- Carries batteries, boards and switches in a worn robot's backpack, and holds its case.
- Positions are (toward the wearer's right, up) in mm from the hip axis's middle; depths run back from the plate's front face.
- Two uprights behind, at ±102: M5 threads at heights 78, 98, 118, 160, 216, 236, 280, 378.
- M4 fixings: battery straps (±86; 245, 315), shoulder straps (±78, 384), cable clips (±50, 70), switch panel (29 and 59, 374).
- M3 board posts: (±74; 134, 194), (0, 194), (-66 and 10; 351, 387).
- Case, inside: ±117.5 wide, heights 59.5 to 399.5, corner radius 29.5. M4 side screws at depth 19, heights 206 and 349, and depth 33, height 168.
- A cross tube passes behind from side to side: depth 22 onward, heights 77.5 to 112.5.
- Load: two 730 g batteries, the boards, and the pull of the two shoulder straps: 250 N together if the whole 25 kg machine hangs on them. Indoors.
- 50 a year.

The plate needs a flat face for many fixings and two side walls for the case screws. One sheet with two bends gives both, and at 50 a year the laser cuts every hole without a tool. I use 2 mm 5052-H32, which bends well at a 2 mm inside radius, then anodise it.

The side flanges are 42 mm deep, so the rearmost case screw at 33 mm has metal round it. Their outer faces stand 235 mm apart and meet the case's inner walls. They run only from height 142.5 to 362: the lower end stays 30 mm above the cross tube, which passes out below them.

Above and below the flanges the web is 224 mm wide. It stops 0.5 mm short of the case at top and bottom, and its 25 mm corners clear the case's rounded ones. The 5.4 mm holes take pressed-in M4 nuts and the 4.2 mm holes pressed-in M3 posts, because 2 mm of aluminium is too thin for good threads. The shoulder straps pull up along the sheet: 125 N on each 5.4 mm hole, where the nut's shank bears on only 0.9 mm of the depth, is 26 MPa, and the metal yields near 190.

The model, in CadQuery:

```python
"""Back plate. X runs to the rear from the hip axis, with the plate's front face at X = 106; Y runs to the wearer's right, Z up."""

import cadquery as cq

TUBE = 35
TUBE_Z = 95
BACK_FACE, BACK_THICK, BACK_FLANGE = 106, 2, 148
BACK_REAR = BACK_FACE + BACK_THICK
CASE_HALF = 120
CASE_BOTTOM = 57
CASE_TOP = 402
CASE_WALL = 2.5
CASE_SCREWS = [(125, 349), (125, 206), (139, 168)]
SPINE_Y = 102
SPINE_SCREWS = (78, 160, 280, 378)
PACK_STRAPS = (245, 315)
PACK_SCREW_Y = 86
POWER_BOARD, POWER_BOARD_AT, FUSE_POST = (156, 68), (0, 164), 30
CONTROL_BOARD, CONTROL_BOARD_AT = (84, 44), (-28, 369)
PANEL_Y = 44
PANEL_SCREW_Z = 374
LEG_CLIP_Y, LEG_CLIP_Z = 50, 70
BELT_SCREW_PITCH = 20
CORSET_Z = 226
BELT_Z = 108
SHOULDER_Y = 78
SHOULDER_SCREW_Z = 384

TUBE_TOP = TUBE_Z + TUBE / 2
BELT_SCREW_HEIGHTS = [z + side * BELT_SCREW_PITCH / 2 for z in (BELT_Z, CORSET_Z) for side in (-1, 1)]


def board_holes(size, centre=(0, 0)):
    return [(centre[0] + i * (size[0] / 2 - 4), centre[1] + k * (size[1] / 2 - 4)) for i in (1, -1) for k in (1, -1)]


def both_sides(y, *heights):
    return [(side * y, z) for z in heights for side in (-1, 1)]


CASE_INSIDE, CASE_CEILING = CASE_HALF - CASE_WALL, CASE_TOP - CASE_WALL
BEND_R = 1.5 * BACK_THICK
FLANGE_Y = CASE_INSIDE - BACK_THICK / 2
BOARD_STANDOFFS = board_holes(POWER_BOARD, POWER_BOARD_AT) + [(0, POWER_BOARD_AT[1] + FUSE_POST)] + board_holes(CONTROL_BOARD, CONTROL_BOARD_AT)
PACK_SCREWS, LEG_CLIPS = both_sides(PACK_SCREW_Y, *PACK_STRAPS), both_sides(LEG_CLIP_Y, LEG_CLIP_Z)
PANEL_SCREWS = [(PANEL_Y + side * 15, PANEL_SCREW_Z) for side in (1, -1)]
BELT_SCREWS, SHOULDER_SCREWS = both_sides(SPINE_Y, *BELT_SCREW_HEIGHTS), both_sides(SHOULDER_Y, SHOULDER_SCREW_Z)


def bent_block(front, half_width, radius):
    """A block as deep as the flanges, with its two upright front edges rounded."""
    return (
        cq.Workplane("XY", origin=(front, 0, CASE_BOTTOM))
        .box(BACK_FLANGE - BACK_FACE, 2 * half_width, CASE_TOP - CASE_BOTTOM, centered=(False, True, False))
        .edges("|Z and <X")
        .fillet(radius)
    )


edge, under, top = FLANGE_Y - BEND_R - 1.5, CASE_BOTTOM + CASE_WALL + 0.5, CASE_CEILING - 0.5
half = [(edge, under), (edge, TUBE_TOP + 30), (CASE_HALF, TUBE_TOP + 30), (CASE_HALF, CASE_TOP - 40), (edge, CASE_TOP - 40), (edge, top)]
outline = (
    cq.Workplane("YZ", origin=(BACK_FACE - 1, 0, 0))
    .polyline(half + [(-y, z) for y, z in reversed(half)])
    .close()
    .extrude(BACK_FLANGE - BACK_FACE + 2)
    .edges("|X")
    .edges("<Z or >Z")
    .fillet(25)
)

plate = (
    bent_block(BACK_FACE, CASE_INSIDE, BEND_R + BACK_THICK / 2)
    .cut(bent_block(BACK_REAR, CASE_INSIDE - BACK_THICK, BEND_R - BACK_THICK / 2))
    .intersect(outline)
)
for diameter, points in (
    (4.2, BOARD_STANDOFFS),
    (4.5, PANEL_SCREWS),
    (5.5, both_sides(SPINE_Y, *SPINE_SCREWS) + BELT_SCREWS),
    (5.4, PACK_SCREWS + LEG_CLIPS + SHOULDER_SCREWS),
):
    plate = plate.cut(
        cq.Workplane("YZ", origin=(BACK_FACE, 0, 0)).pushPoints(points).circle(diameter / 2).extrude(BACK_THICK)
    )
plate = plate.cut(cq.Workplane("XZ").pushPoints(CASE_SCREWS).circle(5.4 / 2).extrude(CASE_HALF, both=True))

result = plate
```
